- The middle one of seven nested boxes that keep chips off a table's ways, on either side of the table.
- Datum: the ways' top, and the machine's middle. The ways' outer edges lie at ±450 mm.
- The smaller box slides inside: 1,092 mm wide, top at 32, with two catches up to 36.
- The larger box slides over: 1,100 wide inside. Its wiper's underside is at 40.3, and it must pull this box along at the end of its stroke.
- Neighbours stand 14 to 430 mm apart, end to end.
- Two plastic guides, 14 thick, run on the ways' edges. They need a hold from 450 to 470 mm out, 56 below to 4 above.
- A scale bar lies on one side, 518 to 528 mm out, up to 5 below. It ends 1,280 mm from the machine's middle. The smallest box is fixed, with its outer end at 3,030.
- A trough's walls stand at 532 to 537 mm, up to 20 below. Bosses end 82 below.
- 40 a year, no dies.

Seven layers must nest, so each wall has to be thin. 2 mm DC01 folds sharply and leaves 6 mm between this top and the smaller box for a wiper. The outside is 1,098 mm wide with its top at 40, which gives 1 mm of side play to either neighbour. The box is 442 long, so it still overlaps its neighbour by 12 mm at 430.

The top and two skirts are one folded channel; the skirts pass outside the trough. A back panel is folded down from the top. It stiffens the box and holds the guides, in notches at the ways' edges. It ends 65 mm below the ways' top, clear of the bosses.

The panel's two upper corners stand 4 mm above the top as catches, 45 wide. The larger box's wiper meets them and pulls.

Fully drawn out, the panel stands 3,030 − 3 × 430 − 442 = 1,298 mm from the machine's middle, 18 mm short of the scale bar. Its sides are cut away only to match the next two larger boxes, which do pass the bar. Both sides are alike, so one box serves both ends of the machine. Laser and press brake need no tooling of their own.

CAD program (build123d, mm):

```python
"""Cover box 4. The ways' top lies at z = 720, and the machine's middle at y = 0; x runs from the box's open end to its back panel."""

from typing import NamedTuple
from build123d import *

PX, PY, UP = Vector(1, 0, 0), Vector(0, 1, 0), Vector(0, 0, 1)
DOWN = -UP
SIDES = (-1, 1)
XWAY_Y, XWAY_Z = (260, 450), (670, 720)
SCALE_BAR_Y = (-528, -518)
SCALE_BAR_Z = (630, 715)
CARRIER_HALF = 537
CARRIER_END_T = 10
COVER_BOXES, COVER_L, COVER_T, COVER_FLANGE_H = 7, 442, 2, 30
COVER_TOP, COVER_RISE, COVER_HALF, COVER_SPREAD = 736, 8, 540, 3  # the smallest box, and the step to the next
CATCH_W = 45
CATCH_RISE = 4


def both(half):
    return (-half, half)


def about(middle, width):
    return (middle - width / 2, middle + width / 2)


def on_side(sign, span):
    return (sign * span[0], sign * span[1])


def length(span):
    return span[1] - span[0]


def inset(span, by):
    return (span[0] + by, span[1] - by)


def place(at, axis=UP, toward=None):
    """The place of a piece whose z lies along axis, and whose x (its keyway) points toward."""
    if toward is None:
        toward = PX if abs(axis.Z) > 0.9 else UP - axis * axis.Z
    return Plane(Vector(at), x_dir=toward, z_dir=axis).location


def at_z(axis, z):
    return Vector(*axis, z)


def block(x, y, z, radius=0, along=Axis.Z):
    (x0, x1), (y0, y1), (z0, z1) = sorted(x), sorted(y), sorted(z)
    solid = Solid.make_box(x1 - x0, y1 - y0, z1 - z0, Plane((x0, y0, z0)))
    return solid.fillet(radius, solid.edges().filter_by(along)) if radius else solid


def round_z(d, axis, span):
    return Solid.make_cylinder(d / 2, abs(length(span)), Plane(at_z(axis, min(span))))


def outline(points):
    return Face(Wire.make_polygon(points))


def run_x(section, span):
    """A section drawn in (y, z), run along x."""
    return Solid.extrude(Plane.YZ.offset(span[0]) * section, PX * length(span))


def run_y(section, span):
    """A section drawn in (x, z), run along y."""
    return Solid.extrude(Plane.XZ.offset(-span[0]) * section, PY * length(span))


def spun(profile):
    """A solid of revolution about z from (radius, z) points."""
    return Solid.revolve(outline([(r, 0, z) for r, z in profile]), 360, Axis.Z)


def turned(start, *steps, bore=0, edge=0):
    """Steps of (diameter, up to z) from z = start, with a chamfer on both ends."""
    profile, z = [], start
    for d, end in steps:
        profile += [(d / 2, z), (d / 2, end)]
        z = end
    if edge:
        first, last = profile[0][0], profile[-1][0]
        profile = [(first - edge, start), (first, start + edge), *profile[1:-1], (last, z - edge), (last - edge, z)]
    return spun([(bore / 2, start), *profile, (bore / 2, z)])


def folded(points, t):
    """The section of a sheet that lies left of the line through points, with square bends of inside radius t."""
    points = [Vector(*p) for p in points]
    lefts = [UP.cross(b - a).normalized() for a, b in zip(points, points[1:])]
    shifts = [lefts[0], *(a + b for a, b in zip(lefts, lefts[1:])), lefts[-1]]
    others = [p + s * t for p, s in zip(points, shifts)]
    face = outline(points + others[::-1])
    for k in range(1, len(points) - 1):
        radii = (2 * t, t) if lefts[k - 1].cross(lefts[k]).Z > 0 else (t, 2 * t)
        for corner, radius in zip((points[k], others[k]), radii):
            face = face.fillet_2d(radius, [face.vertices().sort_by_distance(corner)[0]])
    return face


def join(*solids):
    add(list(solids))


def cut(*solids):
    add(list(solids), mode=Mode.SUBTRACT)


CLEARANCE = {4: 4.5, 5: 5.5, 6: 6.6, 8: 9, 10: 11, 12: 13.5, 16: 17.5, 24: 26}
COUNTERBORE = {4: 8, 5: 10, 6: 11, 8: 15, 10: 18, 12: 20, 16: 26, 24: 40}


class Screws(NamedTuple):
    """A set of like screws: seats lie under the heads, way is where the shanks point, grip is what they clamp."""
    d: int
    long: int
    way: Vector
    seats: list
    grip: float
    sunk: float = 0
    button: bool = False
    headless: bool = False

    def holes(self, series=CLEARANCE):
        steps = [(COUNTERBORE[self.d], 0)] if self.sunk else []
        hole = turned(-self.sunk, *steps, (series[self.d], self.grip))
        return [place(seat, self.way) * hole for seat in self.seats]

    def taps(self):
        hole = round_z(self.d, (0, 0), (self.grip, self.long + self.d / 2))
        return [place(seat, self.way) * hole for seat in self.seats]

    def only(self, *indices):
        return self._replace(seats=[self.seats[k] for k in indices])

    def at(self, *places):
        """The same set on copies of its piece, which all face one way."""
        way = (places[0] * Pos(self.way)).position - places[0].position
        return self._replace(way=way, seats=[(p * Pos(Vector(seat))).position for p in places for seat in self.seats])


def grid(xs, ys, zs):
    return [(x, y, z) for x in xs for y in ys for z in zs]


HALF_TURN = Rot(0, 0, 180)
ENDS = {"near": Location(), "far": HALF_TURN}  # as drawn, and turned half round: here the guides' +y and -y sides
COVER_END_SCREWS = Screws(5, 12, DOWN, grid([CARRIER_END_T / 2], both(400), [COVER_TOP]), COVER_T, button=True)
COVER_TABLE_SCREWS = Screws(6, 12, PX, grid([COVER_L - COVER_T], both(400), [COVER_TOP + (COVER_BOXES - 1) * COVER_RISE + COVER_FLANGE_H - 12]), COVER_T, button=True)
GUIDES = [Pos(COVER_L - COVER_T / 2, 0, XWAY_Z[1]) * turn * Pos(0, XWAY_Y[1], 0) for turn in ENDS.values()]
GUIDE_NECK = (20, (-56, 4))
PANEL_EDGE = (XWAY_Y[1] + 10, XWAY_Z[1] + 4)  # the corner of a back panel's arch over the ways
k = 3

top, half, t, last = COVER_TOP + k * COVER_RISE, COVER_HALF + k * COVER_SPREAD, COVER_T, k == COVER_BOXES - 1
skirt, panel_half = 695 - 5 * k if k < 2 else 665, CARRIER_HALF - 12
back, edge = (COVER_L - t, top + COVER_FLANGE_H) if last else (COVER_L, 655)
with BuildPart() as box:
    join(run_x(folded([(half, skirt), (half, top), (-half, top), (-half, skirt)], t), (0, COVER_L - 2 * t)),
         run_y(folded([(back, edge), (back, top), (0, top)], t), both(panel_half)))
    if last:
        cut(*COVER_TABLE_SCREWS.holes())
    else:
        catch = (panel_half - CATCH_W, panel_half)
        cut(*(block((COVER_L - 3 * t - CATCH_RISE, COVER_L), on_side(s, inset(catch, -2 * t)), (top - 3 * t, top)) for s in SIDES))
        join(*(block((COVER_L - t, COVER_L), on_side(s, catch), (edge, top + CATCH_RISE)) for s in SIDES))
        cut(block(about(COVER_L, 20), both(PANEL_EDGE[0]), (600, PANEL_EDGE[1])), *(guide * block(both(t), (0, GUIDE_NECK[0]), GUIDE_NECK[1]) for guide in GUIDES))
        cut(*(block(about(COVER_L, 20), on_side(s, (SCALE_BAR_Y[0], SCALE_BAR_Y[1] + 4)), (600, SCALE_BAR_Z[1] + 4)) for s in SIDES))  # as on the larger boxes, which pass the scale bar
    if k == 0:
        cut(*COVER_END_SCREWS.holes())

result = box.part
```
